- Ties one foot of a robot cell to a concrete floor and carries its levelling stud.
- Datum: stud axis and floor. The stud is M16 and stands upright.
- The foot above is 160 mm wide and reaches 35 mm outward from the stud. Its underside is 35 mm above the floor.
- Two 8 mm lock nuts on the stud must fit between plate and foot, with at least 3 mm left to lower the foot.
- M16 floor anchors with 30 mm washers, set and tightened from above with the foot in place.
- Upward pull on the stud: 3 kN at peak.
- Room outward from the stud: 140 mm.
- Dry factory hall; 1,600 a year.

The nuts and the 3 mm of travel take 19 of the 35 mm, which leaves 16 mm. I use 15 mm S235 plate, 160 mm square, laser-cut and then tapped M16 in the middle for the stud.

The anchors must clear the foot, so both sit 55 mm outward of the stud and 110 mm apart. Their washers then start 40 mm out, 5 mm past the foot.

With anchors on one side only, the plate pries on its outer edge, 80 mm out. A 3 kN pull becomes 3 × 80 / 25 = 9.6 kN, or 4.8 kN an anchor. Bending at the anchor line is 3,000 × 55 = 165 N·m. Less the two 17.5 mm holes, 125 mm of width remains, and the stress is 35 MPa. The plate lies flat on the concrete, so the anchors don't pull across a gap.

The part in FreeCAD (millimetres):

```python
"""Floor plate."""

import FreeCAD as App
import Part
from FreeCAD import Vector

FOOT_PAD = 160
FLOOR_T = 15
ANCHORS_AT = [(-55, 55), (55, 55)]  # each plate reaches out past its foot, where two M16 anchors draw it flat onto the floor
CLEAR = {3: 3.4, 4: 4.5, 5: 5.5, 6: 6.6, 8: 9, 10: 11, 12: 13.5, 14: 15.5, 16: 17.5, 20: 22}
width = FOOT_PAD
height = FOOT_PAD
thickness = FLOOR_T
radius = 4
holes = [(16, [(0, 0)]), (CLEAR[16], ANCHORS_AT)]

plate = Part.makeBox(width, height, thickness, Vector(-width / 2, -height / 2, 0))
corners = [e for e in plate.Edges if e.BoundBox.ZLength > thickness / 2]
plate = plate.makeFillet(radius, corners)

for d, places in holes:
    for x, y in places:
        plate = plate.cut(Part.makeCylinder(d / 2, thickness + 2, Vector(x, y, -1)))

result = plate
Part.show(result)
```
